On each of a winch's two solenoids, a stud on the side has to be joined to a stud on the bottom. Two joints a winch make 2,000 a year.

Take the solenoid's axis and its bottom face as datum, heights upward. The side stud is M8, 14 mm long, and points straight out; its seat is 25 mm from the axis, at a height of 10. The bottom stud is M8 and points down, 11 mm from the axis on the same side; its seat is 3 mm below the bottom face. Both seats are 14 mm across. Each stud gets a spring washer and a nut, and both studs are already in place when the joint is fitted.

The can between them has a radius of 22 mm. The current is up to 280 A at 12 V for about a minute. It all sits under a plastic cover, with some damp.

At 280 A a short, wide copper strip is the simplest joint. I take 16 x 2 mm, 32 mm² or 8.8 A/mm². That warms by about 0.4 K a second with no cooling, or some 23 K in a minute. The width covers the 14 mm seats.

The strip is cut by laser, tumbled free of burrs and bent once to an L, with an inside radius of 2 mm. One leg lies on the side seat, the other under the bottom seat.

The two studs point at right angles, so a strap with two closed holes could not be put on. The side leg has a round 8.5 mm hole, and the bottom leg an 8.5 mm slot that is open at its end. The strap is lifted into line and slid toward the axis, over the side stud and round the bottom one together. The slot leaves two prongs, 3.75 mm wide, which the nut clamps.

CAD program (CadQuery, mm):

```python
"""Field strap. From a solenoid's side stud round to its end stud, in the solenoid's own frame."""

import cadquery as cq

SIDE_STUD_Y = 10
SIDE_SEAT = 25
END_STUD = 11
END_SEAT = 3
STRAP_W = 16
STRAP_T = 2
STRAP_HOLE = 8.5

x, z = -SIDE_SEAT - STRAP_T / 2, -END_SEAT - STRAP_T / 2
top = SIDE_STUD_Y + STRAP_W / 2
end = -END_STUD + 7
inner = (x + STRAP_T / 2, z + STRAP_T / 2)
outer = (x - STRAP_T / 2, z - STRAP_T / 2)

strap = (
    cq.Workplane("XZ")
    .polyline([
        (outer[0], top),
        outer,
        (end, outer[1]),
        (end, inner[1]),
        inner,
        (inner[0], top),
    ])
    .close()
    .extrude(STRAP_W / 2, both=True)
    .edges(cq.selectors.NearestToPointSelector((outer[0], 0, outer[1])))
    .fillet(2 * STRAP_T)
    .edges(cq.selectors.NearestToPointSelector((inner[0], 0, inner[1])))
    .fillet(STRAP_T)
)

side_hole = (
    cq.Workplane("YZ", origin=(x, 0, SIDE_STUD_Y))
    .circle(STRAP_HOLE / 2)
    .extrude(STRAP_T, both=True)
)
end_slot = (
    cq.Workplane("XY", origin=(-END_STUD / 2, 0, 0))
    .slot2D(END_STUD + STRAP_HOLE, STRAP_HOLE)
    .extrude(-10)
)

result = strap.cut(side_hole).cut(end_slot)
```
